The part is the middle frame of a prosthetic knee: the thigh block turns in its top, the shank block rocks in its bottom. Datum: knee axis at mid-width; x rearward, z up, mm.

- Top: fixed 10 mm axle; block 39 wide, plus 2.5 of washer and lining per side. Brake washers 20.2 across, with four lugs, seat at y ±31.3, under disc springs 20 across. A 4 mm pin in each cheek, at x −20, z −21, keeps the 1 mm steel brake plate inside it from turning.
- Bottom: axis x −11.5, z −130; bushes 13 × 7.3, flanges inward from y ±22.
- Extension bumper 28 wide lands at x −46, z −17.5.
- Locking bar 20 × 8 (24 wide from z −52 to −94), front at x −34.5, rocks back 1.8° about the bottom axis. Both ends of travel need stops.
- Adjustable 11 mm spring pushes the bar forward at z −37.
- Lock plate 36 × 26 × 4 at z −72, pulled rearward by a 10 mm spindle. The spindle's knob turns 90° and stops on a 5 mm peg, 12.8 below its axis.
- Release lever, 9.4 high from z −51.4 and 18 across its heels, on a 4 mm upright pin, x −38.5. A crosswise spring 3.6 × 7.4, half in the body, centres it at x −43.5, z −41.8.
- Cover: its O-ring of 4 mm cord, 24.4 wide and from z −41 to −21.5, tucks in below the bumper's landing, against a seat at x −48.2.
- Proof loads: axles 6.1 kN, bumper 3.9 kN, lock plate 3.3 kN, bar's stops 1.9 kN.
- Overall width at most 90; wet, sandy; 1,500 yearly.

Two axles, three stops and a lock have to keep their places relative to each other. One moulding in PA6-GF30 does that without joints, and the volume pays for a mould with slides.

Two cheeks, 54 mm over the outside, carry the axles. They are joined by a web in front of the locking bar and a bridge behind it. Web and bridge are the bar's stops; the bridge's face leans 1.5°, close to the released bar's 1.8°, so they meet almost flat.

The running faces are milled 44 mm apart, because moulded cheeks need draft. This leaves 5 mm of cheek. Bosses bring the knee bore out to the washer seats: 6.1 kN / (2 × 9.3 × 10) = 33 MPa. The bosses are cored with ribbed rings against sink marks.

A shelf on a centre rib takes the bumper. The lock plate's recess leaves only 2 mm of web, so gussets behind it support the plate's ends. The bridge has an M14 × 1 thread for a hollow set screw that holds the spring.

The part in FreeCAD (millimetres):

```python
"""Body."""

import math
import FreeCAD as App
import Part
from FreeCAD import Vector

CONTROL_X, CONTROL_Z = -11.5, -130
RELEASE = 1.8  # degrees by which the locking bar rocks back about the control axis, the bottom one
AXLE_D = 10
DRAFT, CHEEK_DRAFT = 1, 0.6
WALL = 4.5
CHEEK = [(0, 0, 17.5), (-24, -13, 29.5), (-89.5, -62, -50), (30.5, -98, 70), (CONTROL_X, CONTROL_Z, 18), (59, -42, -50)]
BODY_Y, CHEEK_ROUND = 27, 3
GAP_Y, FACED_Y = 21.5, 22  # inside of the cheeks as moulded, and where it is faced; cheeks of 7 would sink
FACED_TOP_Z, FACED_LOW_Z, FACED_R = -26, -118, 6
BOSS_D, BOSS_BLEND, KNEE_BOSS_Y, CONTROL_BOSS_Y = 24, 2.3, 33.3, 33
KNEE_CORING_R, CONTROL_CORING_R, CORING_W, CORING_RIB, CORING_RIBS = 8.6, 9.6, 1.3, 1.4, 6  # a ribbed ring is cored out of each boss, which would sink
WEB_FRONT, WEB_BACK, SHELF_Z, ARCH_Z, ARCH_R = -39.5, -35, -17.5, -104.5, 12
BRIDGE_TOP, BRIDGE_LOW, BRIDGE_BACK, BRIDGE_FLANGE = -26.5, -47.5, -13, 4.5
LANDING_Y, LANDING_R, LANDING_DRAFT = 13, 3, 1.5  # the bridge's face leans as the released bar does under load
ADJUSTER_Z, ADJUSTER_BOSS_D, ADJUSTER_BOSS_X = -37, 19.5, -12
ADJUSTER_D = 14
WINDOW_Y, WINDOW_TOP, WINDOW_LOW, WINDOW_R = 11, -41.5, -51.5, 2
RING_SEAT_X, RING_SEAT_Y, SHELF_T, SHELF_RIB_Y, SHELF_CORE_D = -48.2, 13, 5.5, 2.2, 1.8
FRONT_POCKETS, FRONT_POCKET_LOW = [(13.2, 15.8), (18.4, 21.3)], -54
PLATE_PIN = (-20, -21)
PLATE_PIN_D = 4
GUSSET_T, GUSSET_H, GUSSET_PITCH, GUSSETS = 3.6, 7.5, 7, 5  # behind the ends of the lock plate
BUSH_D = 13
DISC_T = 0.5
THRUST_D = 20.2
THRUST_T = 1.5
THRUST_PLAY = 0.15
THRUST_LUGS = 4
THRUST_LUG_W = 3
THRUST_Y = KNEE_BOSS_Y - DISC_T - THRUST_T
BAR_FRONT, BAR_BACK, BAR_Y = -34.5, -26.5, 10
BAR_FOOT_Y = 12
BRIDGE_FRONT = BAR_BACK + (BRIDGE_TOP - CONTROL_Z) * math.tan(math.radians(RELEASE)) + 0.02
LEVER_SPRING = (0.5, 3.6, 6, 8.4, 7.4)  # 3 N, and 11 N with the lever pushed home
KNOB_Z = -72
LOCK_PLATE_X, LOCK_PLATE_W, LOCK_PLATE_H, LOCK_PLATE_T, LOCK_PLATE_R, LOCK_PLATE_PLAY = -41, 36, 26, 4, 5.5, 0.2
LOBE_D = 12
LOBE_X = -40.5
PEG_D = 5
PEG_RADIUS = 12.8
PEG_X = -42.8
SPINDLE_BORE = 10.2
LEVER_X = -38.5
LEVER_PIN_D = 4
LEVER_PIN_LOW = -56
LEVER_SPRING_X = -43.5
LEVER_SPRING_Z = -41.8
SIDES = (1, -1)
ORIGIN, X_AXIS, Z_AXIS = Vector(0, 0, 0), Vector(1, 0, 0), Vector(0, 0, 1)


def tan(degrees):
    return math.tan(math.radians(degrees))


def joined(bends):
    """A face from its bends, each a start, a middle and an end, with straight lines between them."""
    edges = []
    for (start, middle, end), following in zip(bends, bends[1:] + bends[:1]):
        if (end - start).Length > 1e-6:
            edges.append(Part.Arc(start, middle, end).toShape())
        if (following[0] - end).Length > 1e-6:
            edges.append(Part.makeLine(end, following[0]))
    return Part.Face(Part.Wire(edges))


def outline(corners):
    """A face from its corners (u, v) or (u, v, radius)."""
    points, bends = [Vector(c[0], c[1], 0) for c in corners], []
    for k, (p, corner) in enumerate(zip(points, corners)):
        r = corner[2] if len(corner) > 2 else 0
        if not r:
            bends.append((p, p, p))
            continue
        back, on = (points[k - 1] - p).normalize(), (points[(k + 1) % len(points)] - p).normalize()
        half = back.getAngle(on) / 2
        middle = p + (back + on).normalize() * (r / math.sin(half) - r)
        bends.append((p + back * (r / math.tan(half)), middle, p + on * (r / math.tan(half))))
    return joined(bends)


def belt(circles):
    """A face bounded by arcs (u, v, radius) and their tangents, anticlockwise; a negative radius is hollow."""
    normals = [math.atan2(b[1] - a[1], b[0] - a[0]) - math.acos((a[2] - b[2]) / math.dist(a[:2], b[:2])) for a, b in zip(circles, circles[1:] + circles[:1])]
    bends = []
    for k, (u, v, r) in enumerate(circles):
        sweep = (normals[k] - normals[k - 1]) % math.tau - (math.tau if r < 0 else 0)
        angles = [normals[k - 1] + f * sweep for f in (0, 0.5, 1)]
        bends.append(tuple(Vector(u + r * math.cos(t), v + r * math.sin(t), 0) for t in angles))
    return joined(bends)


def oblong(u, v, r=0):
    return outline([(min(u), min(v), r), (max(u), min(v), r), (max(u), max(v), r), (min(u), max(v), r)])


def slab(face):
    """A side view, drawn in x and z, made as thick as the body."""
    upright = face.rotated(ORIGIN, X_AXIS, 90)
    return upright.translated(Vector(0, -BODY_Y, 0)).extrude(Vector(0, 2 * BODY_Y, 0))


def turned(corners):
    """A piece turned about z: radius across, height up."""
    return outline(corners).rotated(ORIGIN, X_AXIS, 90).revolve(ORIGIN, Z_AXIS, 360)


def beside(piece, side, x=0, z=0):
    """A piece made along z, turned to point out of one side of the body."""
    return piece.rotated(ORIGIN, X_AXIS, -90 * side).translated(Vector(x, 0, z))


def drafted(axis, narrow, wide, u, v, r=0.8, draft=DRAFT):
    """A pocket or rib along x or z. It spans u and v, on the other two axes, at its narrow end, and grows by the draft toward the wide one."""
    ends = []
    for height, grow in ((wide, abs(wide - narrow) * tan(draft)), (narrow, 0)):
        face = oblong((min(u) - grow, max(u) + grow), (min(v) - grow, max(v) + grow), r + grow)
        ends.append(face.translated(Vector(0, 0, height)).OuterWire)
    piece = Part.makeLoft(ends, True, True)
    # a third of a turn about the diagonal takes x, y, z to y, z, x
    return piece.rotated(ORIGIN, Vector(1, 1, 1), 120) if axis == "x" else piece


def rod(d, start, end, draft=0):
    """A round pin or hole; d holds at its start, and it grows by the draft toward its end."""
    start = Vector(*start)
    way = Vector(*end) - start
    if draft:
        return Part.makeCone(d / 2, d / 2 + way.Length * tan(draft), way.Length, start, way)
    return Part.makeCylinder(d / 2, way.Length, start, way)


def across(d, x, z, half=40):
    return rod(d, (x, -half, z), (x, half, z))


def blind(d, depth, at, way):
    """A drilled hole with the drill's point."""
    at, way = Vector(*at), Vector(*way)
    point = Part.makeCone(d / 2, 0, d / 2 / tan(59), at + way * depth, way)
    return Part.makeCylinder(d / 2, depth, at, way).fuse(point).removeSplitter()


def cheek_gap():
    """The room between the body's cheeks, which opens both ways from the web."""
    half = [(x, GAP_Y + abs(x - WEB_BACK) * tan(CHEEK_DRAFT)) for x in (-100, WEB_BACK, 60)]
    face = outline(half + [(x, -y) for x, y in half[::-1]])
    return face.translated(Vector(0, 0, -200)).extrude(Vector(0, 0, 260))


def bar_tunnel(top):
    """The locking bar's way through the bridge. Its front wall stops the bar latched, its rear wall released."""
    low = BRIDGE_LOW - 1
    guide = drafted("z", low, top, (BAR_FRONT + (WINDOW_TOP - low) * tan(DRAFT), BAR_BACK), (-BAR_Y - 0.6, BAR_Y + 0.6), 0.4)
    landing = drafted("z", low, top, (BAR_FRONT + 3, BRIDGE_FRONT - (BRIDGE_TOP - low) * tan(LANDING_DRAFT)), (-LANDING_Y, LANDING_Y), LANDING_R, LANDING_DRAFT)
    return guide.fuse(landing).removeSplitter()


def lever_pin_core():
    """The upper end of the hole for the lever's pin, with stock for reaming."""
    return rod(LEVER_PIN_D - 0.8, (LEVER_X, 0, SHELF_Z - 3 * LEVER_PIN_D), (LEVER_X, 0, SHELF_Z + 1), CHEEK_DRAFT)


def lever_window():
    return drafted("x", BAR_FRONT + 0.3, -60, (-WINDOW_Y, WINDOW_Y), (WINDOW_LOW, WINDOW_TOP), WINDOW_R)


def boss_coring(radius):
    """The ring of pockets in a boss, along z."""
    low, high = BODY_Y - 1, KNEE_BOSS_Y + 1
    ring = turned([(radius + way * (CORING_W / 2 + (z - low) * tan(DRAFT)), z) for way, z in ((-1, low), (1, low), (1, high), (-1, high))])
    rib = drafted("z", high, low - 1, (6, BOSS_D), (-CORING_RIB / 2, CORING_RIB / 2), 0.3)
    for k in range(CORING_RIBS):
        ring = ring.cut(rib.rotated(ORIGIN, Z_AXIS, k * 360 / CORING_RIBS))
    return ring


def thrust_seat():
    """The recess in a knee boss, along z: it centres the disc springs, and its notches hold the thrust washer's lugs."""
    half = THRUST_LUG_W / 2 + THRUST_PLAY
    seat = rod(THRUST_D + 2 * THRUST_PLAY, (0, 0, THRUST_Y), (0, 0, KNEE_BOSS_Y + 1), DRAFT)
    notch = drafted("z", THRUST_Y, KNEE_BOSS_Y + 1, (6, BOSS_D / 2 + 1), (-half, half), 0.3)
    notches = [notch.rotated(ORIGIN, Z_AXIS, k * 360 / THRUST_LUGS) for k in range(THRUST_LUGS)]
    return seat.multiFuse(notches).removeSplitter().rotated(ORIGIN, Z_AXIS, 45)


machined = True

fall = (BRIDGE_BACK - WEB_BACK) * tan(DRAFT)
side_view = [(-60, SHELF_Z - 0.4), (WEB_BACK, SHELF_Z), (WEB_BACK, BRIDGE_TOP), (BRIDGE_BACK, BRIDGE_TOP - fall), (BRIDGE_BACK, BRIDGE_LOW + fall), (WEB_BACK, BRIDGE_LOW), (WEB_BACK, -125), (-60, -125)]
web = slab(outline(side_view))
web = web.cut(drafted("x", WEB_BACK + 1, -61, (-GAP_Y - 0.4, GAP_Y + 0.4), (-160, ARCH_Z), ARCH_R))

body = slab(belt(CHEEK))
# The edges round the two side faces
flanks = [e for e in body.Edges if abs(e.CenterOfMass.y) > BODY_Y - 1]
body = body.makeFillet(CHEEK_ROUND, flanks)
body = body.cut(cheek_gap().cut(web)).removeSplitter()
for x, z, top, bore, ring in ((0, 0, KNEE_BOSS_Y, AXLE_D, KNEE_CORING_R), (CONTROL_X, CONTROL_Z, CONTROL_BOSS_Y, BUSH_D, CONTROL_CORING_R)):
    r, foot = BOSS_D / 2, BOSS_D / 2 + BOSS_BLEND + 0.1
    boss = turned([(0, BODY_Y - 1), (foot, BODY_Y - 1), (foot, BODY_Y), (r + 0.1, BODY_Y, BOSS_BLEND - 0.1), (r - 0.1, top, 0.8), (0, top)])
    coring = boss_coring(ring)
    for side in SIDES:
        body = body.fuse(beside(boss, side, x, z)).removeSplitter()
        body = body.cut(beside(coring, side, x, z))
        body = body.cut(rod(bore - 0.5, (x, side * (GAP_Y - 1), z), (x, side * (top + 1), z), CHEEK_DRAFT))
for side in SIDES:
    body = body.cut(beside(thrust_seat(), side))

# Front: the seat for the cover's O-ring, and ribbed pockets under the shelf
under = SHELF_Z - WALL
body = body.fuse(drafted("x", RING_SEAT_X, WEB_FRONT, (-RING_SEAT_Y, RING_SEAT_Y), (WINDOW_TOP - 0.5, -30), 0.4)).removeSplitter()
body = body.cut(drafted("x", RING_SEAT_X, -60, (-RING_SEAT_Y - 1.5, RING_SEAT_Y + 1.5), (WINDOW_TOP + 1, under)))
for side in SIDES:
    body = body.cut(drafted("x", WEB_FRONT + 1.3, -60, (side * (SHELF_RIB_Y + 0.4), side * (RING_SEAT_Y - 3.2)), (WINDOW_TOP + 3.7, SHELF_Z - SHELF_T), 3))
    for inner, outer in FRONT_POCKETS:
        body = body.cut(drafted("x", WEB_FRONT + 1.8, -60, (side * inner, side * outer), (FRONT_POCKET_LOW, under + 0.3), 0.8))
body = body.cut(rod(SHELF_CORE_D, (LEVER_X - LEVER_PIN_D, 0, SHELF_Z - SHELF_T - 0.5), (-60, 0, SHELF_Z - SHELF_T - 0.5), CHEEK_DRAFT))

# The release lever's lower bearing, its window, and the slot for its spring
body = body.fuse(drafted("x", LEVER_X - 2.9, WEB_FRONT + 1, (-2.9, 2.9), (LEVER_PIN_LOW - 2.3, WINDOW_LOW + 2), 1)).removeSplitter()
body = body.cut(lever_window())
body = body.cut(drafted("x", LEVER_SPRING_X + LEVER_SPRING[1] / 2 + 0.1, -60, (-LEVER_SPRING[4] / 2, LEVER_SPRING[4] / 2), (WINDOW_TOP - 1, LEVER_SPRING_Z + LEVER_SPRING[1] / 2 + 0.1), 0.2, CHEEK_DRAFT))

# Under the knob: the lobe with the stop peg, the lock plate's recess, and gussets behind it
floor = LOCK_PLATE_X + LOCK_PLATE_T
body = body.fuse(rod(LOBE_D, (LOBE_X, 0, KNOB_Z - PEG_RADIUS), (WEB_FRONT + 1, 0, KNOB_Z - PEG_RADIUS))).removeSplitter()
body = body.cut(drafted("x", floor, LOCK_PLATE_X, (-LOCK_PLATE_W / 2 - LOCK_PLATE_PLAY, LOCK_PLATE_W / 2 + LOCK_PLATE_PLAY), (KNOB_Z - LOCK_PLATE_H / 2 - LOCK_PLATE_PLAY, KNOB_Z + LOCK_PLATE_H / 2 + LOCK_PLATE_PLAY), LOCK_PLATE_R + LOCK_PLATE_PLAY))
body = body.fuse(rod(PEG_D, (PEG_X, 0, KNOB_Z - PEG_RADIUS), (floor, 0, KNOB_Z - PEG_RADIUS), CHEEK_DRAFT)).removeSplitter()
gussets = []
for z in (KNOB_Z + (k - GUSSETS // 2) * GUSSET_PITCH for k in range(GUSSETS)):
    for side in SIDES:
        gussets.append(drafted("x", WEB_BACK + GUSSET_H, WEB_BACK - 1, (side * (BAR_FOOT_Y + 0.7), side * (GAP_Y + 2)), (z - GUSSET_T / 2, z + GUSSET_T / 2), 0.5))
body = body.multiFuse(gussets).removeSplitter()

# Bridge: cored from the rear, with the boss of the lock spring's set screw
cored = (BRIDGE_LOW + BRIDGE_FLANGE, BRIDGE_TOP - BRIDGE_FLANGE)
for side in SIDES:
    body = body.cut(drafted("x", WEB_BACK, 0, (side * (LANDING_Y + 3.8), side * (GAP_Y - 0.1)), (cored[0] - 0.7, cored[1] + 0.7), 0.8, CHEEK_DRAFT))
    body = body.cut(drafted("x", BRIDGE_FRONT + WALL, 0, (side * (ADJUSTER_BOSS_D / 2 - 1), side * 20), cored))
body = body.fuse(rod(ADJUSTER_BOSS_D, (ADJUSTER_BOSS_X, 0, ADJUSTER_Z), (BRIDGE_FRONT + WALL, 0, ADJUSTER_Z), DRAFT)).removeSplitter()
body = body.cut(bar_tunnel(SHELF_Z + 1))
body = body.cut(lever_pin_core())
body = body.cut(rod(ADJUSTER_D - 1.6, (BRIDGE_FRONT - 1, 0, ADJUSTER_Z), (0, 0, ADJUSTER_Z), CHEEK_DRAFT))

if machined:
    faced = (-FACED_Y, FACED_Y)
    body = body.cut(Part.makeBox(110, 2 * FACED_Y, 40, Vector(-70, -FACED_Y, SHELF_Z)))
    body = body.cut(oblong((BAR_FRONT, 40), faced, FACED_R).translated(Vector(0, 0, FACED_TOP_Z)).extrude(Vector(0, 0, 10)))
    body = body.cut(Part.makeBox(110, 2 * FACED_Y, 40, Vector(-70, -FACED_Y, FACED_LOW_Z - 40)))
    for hole in (across(AXLE_D, 0, 0), across(BUSH_D, CONTROL_X, CONTROL_Z), across(PLATE_PIN_D, *PLATE_PIN)):
        body = body.cut(hole)
    body = body.cut(rod(SPINDLE_BORE, (WEB_BACK + 1, 0, KNOB_Z), (LOCK_PLATE_X, 0, KNOB_Z)))
    body = body.cut(rod(ADJUSTER_D, (BRIDGE_FRONT - 1, 0, ADJUSTER_Z), (0, 0, ADJUSTER_Z)))
    body = body.cut(blind(LEVER_PIN_D, SHELF_Z - LEVER_PIN_LOW + 0.5, (LEVER_X, 0, SHELF_Z), (0, 0, -1)))

result = body.removeSplitter()
Part.show(result)
```
